Where a drone's leg meets its landing skid, a fitting has to join two thin aluminium tubes at right angles. Take the skid's axis as datum: the skid is 22 mm in diameter, the leg is 28 mm and its end stops 14 mm up. One M4 bolt crosses each tube, at 0 and at 42 mm up the leg, square to both tubes; each runs in a metal sleeve 6 mm in diameter and 33 mm long, which takes the clamping force. In use the leg leans 20° and the ground lies 17 mm below the skid's axis. A landing at 25 kg on one skid puts about 123 N on each fitting, plus shock. It stands in wet grass and cleaning agents. An aircraft has four, so 400 are made a year.

Two crossing sockets in one small body would need a mould with cores from several sides, so I print this in PA12 powder with the leg socket upright. The nylon also gives a little in a hard landing and does not corrode.

The leg stands in a 28.3 mm socket, 46 mm deep, with walls of about 2 mm. Below it a floor nearly 3 mm thick separates leg and skid. Beside the drain, the leg's end presses on it over 81 mm², so 123 N makes 1.5 MPa and the bolts need not carry the landing alone.

Without a drain, water and cleaning agent that run down the leg would stand round its aluminium end and could corrode it. So a 4 mm hole goes through the socket's wall, centred at the floor's height on the side to which the leg leans, where the floor is lowest. It runs in to 11 mm from the leg's axis, so that it passes under the tube and empties that too. The bolts would also take the fitting turned round, with the drain on the high side, so at assembly the hole must face the way the leg leans.

The skid passes through a ring 36 mm long and 30 mm outside, with almost 4 mm of wall. It stays 2 mm clear of the ground.

At each bolt an 11 mm boss widens the body to 33 mm, the length of the metal sleeves. Bolt head and nut therefore clamp metal, and the nylon does not creep and loosen them. The 6.3 mm cross holes take the sleeves.

The part in build123d (millimetres):

```python
"""Skid tee."""

from build123d import *

FIT = 0.3
LEG_D = 28
LEG_FOOT = 14
BOLT_SLEEVE_D = 6
SKID_D = 22
TEE_D, TEE_FLATS, TEE_H, TEE_RING, TEE_L, TEE_BOLT = 32.5, 33, 60, 30, 36, 42
DRAIN_D, DRAIN_IN = 4, 11  # its inner end, from the leg's axis, lies inside the tube's bore
CUT = Mode.SUBTRACT
OUT = Rot(0, 90, 0)


def at(frame, x=0, y=0, z=0):
    return tuple((frame * Pos(x, y, z)).position)


def way(frame, x=0, y=0, z=0):
    return tuple((Vector(at(frame, x, y, z)) - frame.position).normalized())


def outline(points, plane=Plane.XY, radius=0):
    """A closed sketch through (u, v) or (u, v, corner radius)."""
    with BuildSketch(plane) as sketch:
        Polygon(*[p[:2] for p in points], align=None)
        for p in points:
            if r := p[2] if len(p) > 2 else radius:
                fillet(sketch.vertices().sort_by_distance((*p[:2], 0))[0], r)
    return sketch.sketch


def turn(points, frame=Location(), mode=Mode.ADD):
    """Revolves (radius, z) about the frame's z."""
    revolve(frame * outline(points, Plane.XZ), Axis(at(frame), way(frame, z=1)), mode=mode)


def rod(d, z0, z1, frame=Location(), mode=Mode.ADD):
    with Locations(frame * Pos(0, 0, (z0 + z1) / 2)):
        Cylinder(d / 2, abs(z1 - z0), mode=mode)


def holes(d, spots, z0, z1, frame=Location()):
    for spot in spots:
        rod(d, z0, z1, frame * Pos(*spot), CUT)


along = Rot(90, 0, 0)
with BuildPart() as part:
    turn([(0, 0), (TEE_RING / 2 - 1, 0), (TEE_D / 2, LEG_FOOT), (TEE_D / 2, TEE_H - 1), (TEE_D / 2 - 1, TEE_H), (0, TEE_H)])
    turn([(0, -TEE_L / 2), (TEE_RING / 2, -TEE_L / 2, 1.5), (TEE_RING / 2, TEE_L / 2, 1.5), (0, TEE_L / 2)], along)
    for z in (0, TEE_BOLT):
        rod(11, -TEE_FLATS / 2, TEE_FLATS / 2, Pos(0, 0, z) * OUT)
    rod(LEG_D + FIT, LEG_FOOT, TEE_H, mode=CUT)
    rod(SKID_D + FIT, -TEE_L, TEE_L, along, CUT)
    holes(BOLT_SLEEVE_D + FIT, [(0, 0), (-TEE_BOLT, 0)], -TEE_D, TEE_D, OUT)
    holes(DRAIN_D, [(-LEG_FOOT, 0)], -TEE_D, -DRAIN_IN, OUT)  # drain at the floor, on the side to which the leg leans

result = part.part
```
